A steel rod, 9.95 mm in diameter, drives the displacers of a cryopump. We need the bush that guides it and holds the seal between cylinder and crank chamber. Heights are from the floor of the recess on top of the aluminium drive case.

- Case: a 16 mm H7 bore runs 34 mm down to the crank chamber. An M4 tapped hole points at its axis, 29 mm down.
- Seal: a PTFE cap, 11 mm outside and 1.9 mm long, pressed onto the rod by an 11 × 1.5 mm O-ring.
- Room: the displacer comes down to 4.3 mm above the floor. The nearest valve's thread starts 10.7 mm from the rod's axis.
- Pressure: the cylinder can stand 20 bar above the chamber.
- Rod: 20 mm stroke at 72 rpm, up to 20 N sideways, seal drag up to 21 N.
- Dry helium, no grease, 8,000 hours.
- Yearly need: 300.

The bush must guide a dry rod and stay put under pressure from above. In 8,000 hours the rod slides 1,380 km. At 20 N, plain PEEK, which loses about 5 × 10⁻⁶ mm³ per N and metre on dry steel, would wear by some 0.5 mm over 27 mm of guide. The bush must therefore be of bearing-grade PEEK, filled with carbon fibre, graphite and PTFE, which wears about a tenth as fast. 300 a year are readily turned from rod.

The outside is 16.09 mm, a press fit in the 16 mm bore. Pressing closes the bore by about 0.1 mm, so it is turned to 10.1 mm and ends at 10.0 mm, 0.05 mm over the rod.

Pressure pushes the bush down with (201 − 78) mm² × 2 MPa = 246 N. A flange 19 mm across and 1.5 mm thick carries that on the recess floor. It clears the nearest valve thread by 1.2 mm and the displacer by 2.8 mm.

The flange can't resist seal drag on the upstroke, and a plastic press fit slackens with time. A groove 5 mm wide, 29 mm down, therefore takes the tip of a set screw.

The seal's groove is 13.5 mm across and 2 mm wide, centred 6 mm down. It squeezes the O-ring by about 20% once the bush is pressed in, and leaves 27 mm of guide below.

The part in CadQuery (millimetres):

```python
"""Upper bush."""

import cadquery as cq

EDGE = 0.5
GLAND = {1.5: (1.15, 2), 2: (1.5, 2.65), 3: (2.3, 4)}  # O-ring cord: depth and width of its room
AXIS_Z = 72
CASE_TOP = 160
CASE_H = CASE_TOP - AXIS_Z
RECESS = 8
BUSH_D = 16
BUSH_FLANGE = 19
BUSH_FLANGE_T = 1.5
BUSH_L = 34
ROD_SEAL_Z = 6
ROD_GROOVE = 13.5
BUSH_TIGHT = 0.09
ROD_BORE = 10.1
LOCK_UP = 51
LOCK_ROOT = 14
LOCK_W = 5
VALVE_TOP = CASE_H - RECESS

lock_groove = (
    cq.Workplane("XY")
    .workplane(offset=LOCK_UP - VALVE_TOP - LOCK_W / 2)
    .circle(LOCK_ROOT)
    .circle(LOCK_ROOT / 2)
    .extrude(LOCK_W)
)

seal_groove = (
    cq.Workplane("XY")
    .workplane(offset=-ROD_SEAL_Z - GLAND[1.5][1] / 2)
    .circle(ROD_GROOVE / 2)
    .extrude(GLAND[1.5][1])
)

result = (
    cq.Workplane("XY")
    .circle((BUSH_D + BUSH_TIGHT) / 2)
    .extrude(-BUSH_L)
    .cut(lock_groove)
    .union(cq.Workplane("XY").circle(BUSH_FLANGE / 2).extrude(BUSH_FLANGE_T))
    .faces(">Z")
    .workplane()
    .hole(ROD_BORE)
    .cut(seal_groove)
    .faces("<Z")
    .edges(cq.selectors.RadiusNthSelector(-1))
    .chamfer(EDGE)
    .faces(">Z")
    .edges(cq.selectors.RadiusNthSelector(0))
    .chamfer(EDGE)
)
```
